Keep dust and splashes out of the gap between two robot links, one of which turns 175° each way at up to 150°/s.

Heights start at the fixed link's rim. On it stands a plastic ring, Ø113.9 outside and 3.7 mm high, which is your seat. The turning face is flat and anodised, at height 5, and reaches from Ø97 to Ø116. Twelve screw pockets break it as far out as Ø109.5; only outside them is it plain. Drag on the joint must stay small, and a little grease is allowed.

For repairs a technician pushes the seal aside by hand, onto the Ø118 barrel next to it, and later puts it back. Nothing may stand out beyond Ø120. Oil mist is likely. We need 12,000 a year.

The seat stands still and the face above it turns, so I split the work: a thick body that grips and a thin lip that rubs.

NBR stands oil and grease. The body is 1.7 mm thick and moulded 2% smaller than its seat, at Ø111.6 inside, so it grips without adhesive. Pushing it onto the Ø118 barrel stretches it by 6%, easy by hand.

Above the seat the section turns inward at 45° into a lip 0.85 mm thick. Its free height is 5.3 mm. Stretched 2% onto its seat, the rubber gets about 1% lower, or 0.05 mm, so the turning face bends the lip by about 0.25 mm. A square rubber edge squeezed as far would press much harder; the slanted lip just leans over. It rubs at about Ø113, clear of the screw pockets, and runs at about 0.15 m/s. The section is the same all round and comes out of a simple mould.

CAD program (build123d, mm):

```python
"""Large band."""

from collections import namedtuple
from functools import cache
from math import hypot, sqrt
from build123d import *

SPIGOT_PLAY = 0.12
DISC_UNDER = 0.3
CORD_CORNER = 1.4
CAP_LAP = 1.8
SLIDING_WALL, BAND_WALL = 1, 1.7
BAND_STRETCH = 0.02
BAND_SQUEEZE, LIP_ROOT, LIP_ROOM = 0.3, 1.2, 1.3  # the band's lip leans in at 45 degrees
FLANGE_PROUD = 1  # the output flange stands out of the port and carries the sliding ring
BOARD_POST = 20
BRAKE_SUNK = 0.5
LINING_T = 0.8
PRELOAD_T = 1.5
SHIM_T = 1
HUB_FLANGE = 4.5
PIN_LENGTH = 8.5
PIN_STROKE = 2.5
ROD_OFFSET = 2.7
RING_HUB = 6.7
SEAL_STOP, BRIM_GAP = 1, 0.2  # the seal ring's wall behind its lip seal, and the gap between its brim and the housing
WaveSpring = namedtuple("WaveSpring", "bore d t turns free fitted newtons")
ORing = namedtuple("ORing", "bore cord")
Circlip = namedtuple("Circlip", "t groove groove_w back lug lug_w gap hole")  # DIN 471


def spaced(count, start=0.0):
    return [start + 360 * k / count for k in range(count)]


def cornered(cord):
    """How far the middle of an O-ring lies from both faces of its corner."""
    return cord * CORD_CORNER * (1 - sqrt(0.5))


class Module:
    """The levels along a module's axis that follow from its sizes."""

    def __init__(m):
        m.face_z = m.mate_z - m.recess
        m.disc_z = m.face_z + DISC_UNDER
        m.keyhole_t = m.recess + FLANGE_PROUD
        m.ring_z = m.mate_z + m.gap
        m.inner_z = m.spline_z + m.spline_w
        m.outer_z = m.inner_z + m.main_seal[2] - 0.5
        m.seal_z = m.outer_z - SEAL_STOP - m.main_seal[2]
        m.brim_z = m.front_z - BRIM_GAP
        m.hat_z = m.inner_z + m.main_bearing[2]
        m.wall_z = m.hat_z + m.hat_t
        m.front_bearing_z = m.wall_z + m.shaft_seal[2] + 1.5
        m.seat_z = m.plate_z - m.plate_t
        m.floor_z = m.plate_z - m.cup_depth
        m.spring_z = m.floor_z - 1.5
        m.hub_z = m.spring_z - m.bearing_spring.fitted
        m.rear_bearing_z = m.hub_z - m.rear_bearing[2]
        m.flange_z = m.plate_z - BRAKE_SUNK + LINING_T
        m.toothed_z = m.plate_z - BRAKE_SUNK - m.brake_t
        m.preload_z = m.toothed_z - LINING_T - PRELOAD_T
        m.shim_z = m.preload_z - m.clutch_spring.fitted - SHIM_T
        m.clip_z = m.shim_z - m.clip.t
        m.flats = m.clip.groove - 0.2
        m.pin_z = m.plate_z - BRAKE_SUNK - PIN_STROKE - PIN_LENGTH
        m.boss_z = m.pin_z + PIN_LENGTH - 0.2
        m.well_z = m.pin_z - 0.5
        m.under_z = m.well_z - 1
        m.encoder_z = (m.flange_z + HUB_FLANGE, m.flange_z + HUB_FLANGE + m.tube_bearing[2])
        m.shaft_end_z = m.encoder_z[0] - 0.5
        m.board_z = m.plate_z + BOARD_POST
        m.tube_end_z = m.encoder_z[1] + RING_HUB
        m.post_z = m.plate_z + m.cap_post
        m.rim_z = m.skirt_z + CAP_LAP
        m.solenoid_r = m.pin_r + ROD_OFFSET
        m.gear_angles = spaced(m.gear_screws, 180 / m.gear_screws)
        m.spline_screw_r = m.spline_r + 0.3
        m.hat_cord_r = (m.hat_cord.bore + m.hat_cord.cord) / 2
        m.spline_cord_r = m.spline_cord.bore / 2 + cornered(m.spline_cord.cord)
        m.housing_cord_r = (m.housing_cord.bore - SPIGOT_PLAY) / 2 + cornered(m.housing_cord.cord)
        m.standoff_angles = [*m.board_angles, m.wire_clip_angle]


class Large(Module):
    name = "Large"
    barrel_d, port_d, port_x, wall = 118, 116, 69, 3
    front_z, mate_z, gap = -61, -71.5, 5  # the housing's end, the mating port's rim, the spanner gap
    step_z = (-26, -60.4)  # the curved step in the barrel: at its sides, at port and back
    skirt_z, skirt_d, cap_z, cap_round = 44, 122, 82.5, 10
    post_r, cap_angles, cap_pocket, cap_seat_z = 48.5, spaced(4, 45), 11, 78.5
    notched = False  # the position screw passes a hole in the port's rim, not a notch
    flange_d, recess, neck_d = 112, 7.5, 90
    screw, coupling_r, coupling_angles, coupling_length = 4, 50, spaced(12, 15), 14
    keyhole_d, twist, coupling_depth, position_depth, position_length = 8.6, 6.5, 10, 4, 10
    rib, rib_rings, rib_angles, pocket_x, window = 2.2, (20, 39), spaced(12, 15), 25, 16
    spline_z, spline_d, spline_w, spline_r, mesh_d, hat_t = -67, 85, 10, 38.5, 63.5, 3  # size 25 gear
    gear_screws, bearing_r, bearing_length, output_length, spline_spigot = 12, 51, 35, 25, 4.5
    hat_brim_d, hat_cord, spline_cord, housing_cord = 89, ORing(91, 1.5), ORing(68, 1), ORing(110, 1)
    cam_screw, cam_r, cam_length = 3, 16.25, 12
    main_bearing, front_bearing, rear_bearing = (68, 110, 20.7), (40, 52, 7), (25, 37, 7)
    main_seal, shaft_seal, nose_seal = (85, 95, 5), (38, 52, 5), (25, 32, 4)
    stator_d, stator_bore, stack, stator_z, end_turns, rotor_bore = 85, 63, 23, -10, 5.5, 42
    shaft_bore, tube_d, tube_bearing, grip_d = 16, 15, (15, 21, 4), 3.7
    disc_d, disc_t, disc_r, disc_screw, disc_length = 46, 2.4, 18.5, 3, 6
    plate_z, plate_t, plate_d, plate_angles, notch = 35, 5, 107, spaced(4, 30), 14
    cup_r, cup_depth, heat_angles, encoder_d, reader_r = 38.7, 10, (54, 126), 44, 43.5
    hub_bore, sleeve_d, hub_d, spigot_d, clip = 19, 22, 30, 25, Circlip(1.2, 21, 1.3, 2.8, 4.2, 4, 3.6, 2)
    brake_d, brake_t, spoke_root, spoke_tip, spoke_blend, pin_r = 28, 2, 5.5, 2.4, 6, 33.5
    clutch_spring = WaveSpring(22.6, 29.6, 0.45, 2, 3.15, 2, 230)  # slips at 2 N m, 202 at the joint
    motor_angle, reader_angle, solenoid_angle, wire_clip_angle = 90, 180, 270, -12
    board_d, board_r, board_angles, cap_post = 104, 48, spaced(4, 60), 40
    sockets = {"J1": (22, -11, 90), "J2": (-12, -28, 180), "J3": (34, 8, 90), "J4": (12, -22, 0), "J5": (0, 19, 0), "J6": (-36, 0, 90), "J7": (11, -38, 0),
               "J8": (-14, 27, 0)}  # x, y, turn
    bearing_spring = WaveSpring(30.6, 36.6, 0.5, 3, 4, 2.3, 250)  # against 166 N of the wave generator's thrust
    rated, peak, speed = 140, 207, 150


LARGE = Large()


def broken(corners):
    """The points (r, z) of a half section; a third number is a chamfer on that corner."""
    points = []
    for before, corner, after in zip(corners[-1:] + corners[:-1], corners, corners[1:] + corners[:1]):
        r, z = corner[:2]
        for other in (before, after) if len(corner) == 3 else ():
            share = corner[2] / hypot(other[0] - r, other[1] - z)
            points.append((r + (other[0] - r) * share, z + (other[1] - z) * share))
        if len(corner) == 2:
            points.append(corner)
    return points


def outline(corners, plane=Plane.XZ):
    with BuildSketch(plane) as sketch:
        with BuildLine():
            Polyline(*broken(corners), close=True)
        make_face()
    return sketch.sketch


def band_seat(m):
    return m.flange_d - SPIGOT_PLAY + 2 * SLIDING_WALL


def band_section(m):
    inner, knee, top = band_seat(m) * (1 - BAND_STRETCH) / 2, m.gap - LIP_ROOM, m.gap + BAND_SQUEEZE
    outer, tip, half = inner + BAND_WALL, inner + LIP_ROOT - (top - knee), LIP_ROOT / 2
    return [(outer, 0), (outer, top - (outer - tip)), (tip, top), (tip - half, top - half), (inner, knee), (inner, 0)]


@cache
def make_band(m):
    """Stretched onto the plastic ring between the fixed link's rim and the turning face, against which its thin greased lip bends; drawn at its free size."""
    with BuildPart() as band:
        revolve(outline(band_section(m)), Axis.Z)
    return band.part


result = make_band(LARGE)
```
